One link in the side-tilt linkage of a microscope head. It is fixed to a brake-held shaft and swings ±50° with it, in a 22 mm gap between a fixed housing and a hanging arm. Datum: shaft axis and the housing's face.

- Shaft flange: 62 mm diameter, from 2 to 10 mm off the housing. Four M4 threads on a 21 mm square, two 5 mm dowels at (8.5, 18.5) and (−8.5, −18.5).
- At 252 mm: an M12 pin whose shoulder sits in the arm's bearing, level with the arm's face at 22.
- At 347 mm: an M8 screw for a rod end, seated at the same level.
- In the same gap, a parallel lower link between the housing and the arm, its pivots 77 mm below the shaft and the M12 pin. It is 18 mm high, and 26 at its ends.

With 28 kg on the linkage, the pin presses down with 1,000 N and the rod end pushes up with 730 N. Play here shows in the image. 200 a year.

The link is flat and needs exact hole positions, so I mill it from 6061-T6 plate. It is 18 mm thick, which leaves 2 mm to the housing and 2 to the arm.

The flange sits in a 62 mm seat, 8 mm deep, in a hub 70 mm across. Four screws clamp it through the 10 mm floor, and the two dowels keep the angle free of play. At 50° the hub clears the lower link by 77 × cos 50° − 35 − 9 = 5.5 mm.

Beyond the hub the link narrows from about 36 mm high to 28 at the end. The largest moment is at the pin: 730 × 95 mm = 69 N m. There the section is about 31 × 18 with a 12 mm hole, 2,640 mm³, so the stress is 26 N/mm².

Round bosses 2 mm high at both outer holes reach the arm's level. They touch only the inner ring and the rod end's ball. The M12 thread goes through all 20 mm.

CAD program (build123d, mm):

```python
"""Upper tilt link. y runs along it from the shaft's axis, and z is up. The housing's face lies at x = -50 and the arm's at x = -72."""

import math
from build123d import *

def polar(radius, angle, centre=(0, 0)):
    return centre[0] + radius * math.cos(math.radians(angle)), centre[1] + radius * math.sin(math.radians(angle))


def grid(us, vs):
    return [(u, v) for u in us for v in vs]


CLEAR = {3: 3.4, 4: 4.5, 5: 5.5, 6: 6.6, 8: 9, 10: 11}  # ISO 273 clearance holes
SINK = {3: 6.5, 4: 8.5, 5: 10, 6: 11, 8: 15, 10: 18}  # counterbores
SMALL_PIN = 5
TILT_REACH, TILT_ROD = 252, 347  # from the shaft's axis to the arm's pin and to the rod end's screw
TILT_WALL = 34
TILT_FLANGE = (62, 8)
TILT_LINK_X = (-70, -52)
HEAD_ARM_X = (-72 - TILT_WALL, -72)
SLIDE_HOLES = grid((-10.5, 10.5), (-10.5, 10.5))
SLIDE_PINS = [(8.5, -18.5), (-8.5, 18.5)]  # mirrored below to suit the shaft's flange
WAYS = {"x": Vector(1, 0, 0), "y": Vector(0, 1, 0), "z": Vector(0, 0, 1)}
CUT = Mode.SUBTRACT


def level(axis, at):
    """The sketch plane square to an axis: (y, z) for x, (x, z) for y, (x, y) for z."""
    return {"x": Plane.YZ.offset(at), "y": Plane.XZ.offset(-at), "z": Plane.XY.offset(at)}[axis]


def belt(circles, inset=0):
    """The face that a belt round these circles (u, v, radius) encloses, anticlockwise; a negative radius makes a hollow."""
    circles = [(u, v, r - inset) for u, v, r in circles]
    if len(circles) == 1:
        return Face(Wire.make_circle(circles[0][2], Plane((*circles[0][:2], 0))))
    normals = [math.degrees(math.atan2(b[1] - a[1], b[0] - a[0]) - math.acos((a[2] - b[2]) / math.dist(a[:2], b[:2]))) for a, b in zip(circles, circles[1:] + circles[:1])]
    edges = []
    for k, (u, v, r) in enumerate(circles):
        sweep = (normals[k] - normals[k - 1]) % 360 if r > 0 else -((normals[k - 1] - normals[k]) % 360)
        ahead = circles[(k + 1) % len(circles)]
        edges.append(Edge.make_three_point_arc(*[polar(r, normals[k - 1] + sweep * f, (u, v)) for f in (0, 0.5, 1)]))
        edges.append(Edge.make_line(polar(r, normals[k], (u, v)), polar(ahead[2], normals[k], ahead)))
    return Face(Wire(edges))


def disc(d, at=(0, 0)):
    return belt([(*at, d / 2)])


def pad(face, axis, start, end, mode=Mode.ADD):
    return extrude(level(axis, start) * face, end - start, dir=WAYS[axis], mode=mode)


def holes(d, points, axis, start, end):
    extrude([level(axis, start) * disc(d, p) for p in points], end - start, dir=WAYS[axis], mode=CUT)


def counterbores(size, points, axis, start, end, depth=None):
    holes(CLEAR[size], points, axis, start, end)
    holes(SINK[size], points, axis, start, start + math.copysign(depth or size + 0.5, end - start))


FLANGE_PINS = [(u, -v) for u, v in SLIDE_PINS]


def pin_seat(y, thread, start, face, depth):
    """The boss and thread for a link pin (M12) or a rod end's screw (M8)."""
    pad(disc(2 * thread - 0.5, (y, 0)), "x", start, face)
    holes(thread, [(y, 0)], "x", face, face + math.copysign(depth, start - face))


back, front = TILT_LINK_X
with BuildPart() as part:
    pad(belt([(0, 0, 35), (53, -42, -24), (TILT_ROD, 0, 14), (53, 42, -24)]), "x", back, front)
    for y, thread in ((TILT_REACH, 12), (TILT_ROD, 8)):
        pin_seat(y, thread, back, HEAD_ARM_X[1], front - HEAD_ARM_X[1])
    holes(TILT_FLANGE[0], [(0, 0)], "x", front, front - TILT_FLANGE[1])
    counterbores(4, SLIDE_HOLES, "x", back, front)
    holes(SMALL_PIN, FLANGE_PINS, "x", back, front)

result = part.part
```
